At the front of a sewer float's frame, a lead from a moving arm has to plug into a fixed cable. Design the post that holds both sockets and shelters the joint between their wires. It stands ahead of the frame's upright end bar; the bar's front face and the deck are the datums. The bar is 37 mm high, with 5.5 mm holes at 8 and 21 mm height, one above the other. The arm's socket has an M11 × 1 thread 6.5 mm long, faces aft and sits 117 mm up. The cable's socket has an M16 × 1.5 thread 10 mm long and a 19 mm hexagon. It faces down, 10 mm ahead of the bar, and its plug and flange hang 46 mm below the post. Someone must be able to solder the wires after both sockets are in, then close the opening with an M20 × 1.5 plug. Rain, splashes and sewage reach it. One a year.

The post is milled from 30 mm PVC plate, which doesn't corrode and leaves 7 mm on each side of the M16 thread.

The hanging plug gives it a shape like a crooked neck. A foot 28 mm high bolts to the bar with two M5 screws in threads 16 mm deep. A leg, 11 to 14 mm thick, rises ahead of the plug and leans aft to a head between 95 and 131 mm. The plug ends 49 mm above the deck, so 21 mm remain over the foot for its cable to turn.

All three holes meet inside the head. The M20 port enters from the side at the height of the arm's socket, so both sets of wires can be drawn out, soldered and tucked back. It is 20 mm deep, and the drill's point leaves about 4 mm of wall behind it. The head reaches 6 mm aft of the bar's face to give the small socket its thread.

The part in CadQuery (millimetres):

```python
"""Junction post, lying on its side: x runs aft from the bar's front face, y up from the deck, z across from the port's side."""

from math import radians, tan
import cadquery as cq

JUNCTION_T = 30
JUNCTION_SOCKET_X = 10
JUNCTION_HEAD = 95
JUNCTION_TOP = 131
JUNCTION_SCREWS, JUNCTION_AFT = (8, 21), 6
LEAD_SOCKET_Z = 117
LEAD_THREAD = 6.5
PORT_X = 14
PORT_DEPTH = 20
PORT_THREAD = 6
SOCKET_THREAD = 10
PITCH = {3: 0.5, 4: 0.7, 5: 0.8, 6: 1, 8: 1.25, 10: 1.5, 11: 1, 12: 1.5, 14: 1.5, 16: 1.5, 20: 1.5}
DRILL_POINT = 118
UP = (0, 0, 1)
FORWARD = (-1, 0, 0)
FAR = (0, 1, 0)


def tapped(at, way, d, length):
    return (at, way, d, length + 2 * PITCH[d], length)


def drill(body, bores):
    """Cuts drilled and tapped holes, each (at, way, major diameter, depth of the full diameter, tapped length), in the body."""
    for at, way, d, depth, thread in bores:
        core = (d - PITCH[d]) / 2
        point = depth + core / tan(radians(DRILL_POINT / 2))
        across = cq.Vector(way[1], way[2], way[0])  # square to a way along x, y or z
        hole = (
            cq.Workplane(cq.Plane(origin=at, xDir=across, normal=across.cross(cq.Vector(*way))))
            .polyline([(0, 0), (d / 2, 0), (d / 2, thread), (core, thread), (core, depth), (0, point)])
            .close()
            .revolve(360, (0, 0), (0, 1))
        )
        body = body.cut(hole)
    return body


def prism(corners, thickness):
    """A plate with its outline through (x, y) or (x, y, corner radius)."""
    body = cq.Workplane("XY").polyline([c[:2] for c in corners]).close().extrude(thickness)
    for c in corners:
        if len(c) > 2:
            body = body.edges(cq.selectors.NearestToPointSelector((c[0], c[1], thickness / 2))).fillet(c[2])
    return body


JUNCTION_BORES = ([tapped((0, z, JUNCTION_T / 2), FORWARD, 5, 16) for z in JUNCTION_SCREWS]
                  + [((-PORT_X, LEAD_SOCKET_Z, 0), UP, 20, PORT_DEPTH, PORT_THREAD + 2.5),
                     ((JUNCTION_AFT, LEAD_SOCKET_Z, JUNCTION_T / 2), FORWARD, 11, JUNCTION_AFT + PORT_X / 2, LEAD_THREAD + 1.5),
                     ((-JUNCTION_SOCKET_X, JUNCTION_HEAD, JUNCTION_T / 2), FAR, 16, LEAD_SOCKET_Z - JUNCTION_HEAD, SOCKET_THREAD + 2.5)])

# A leg that leans aft, with a head from which the cable's plug hangs.
JUNCTION_OUTLINE = [(0, 0), (0, 28), (-31, 28, 5.5), (-25, JUNCTION_HEAD, 5.5), (JUNCTION_AFT, JUNCTION_HEAD), (JUNCTION_AFT, JUNCTION_TOP, 3), (-32, JUNCTION_TOP, 5), (-48, 0, 3)]

post = prism(JUNCTION_OUTLINE, JUNCTION_T)
post = drill(post, JUNCTION_BORES)

result = post
```
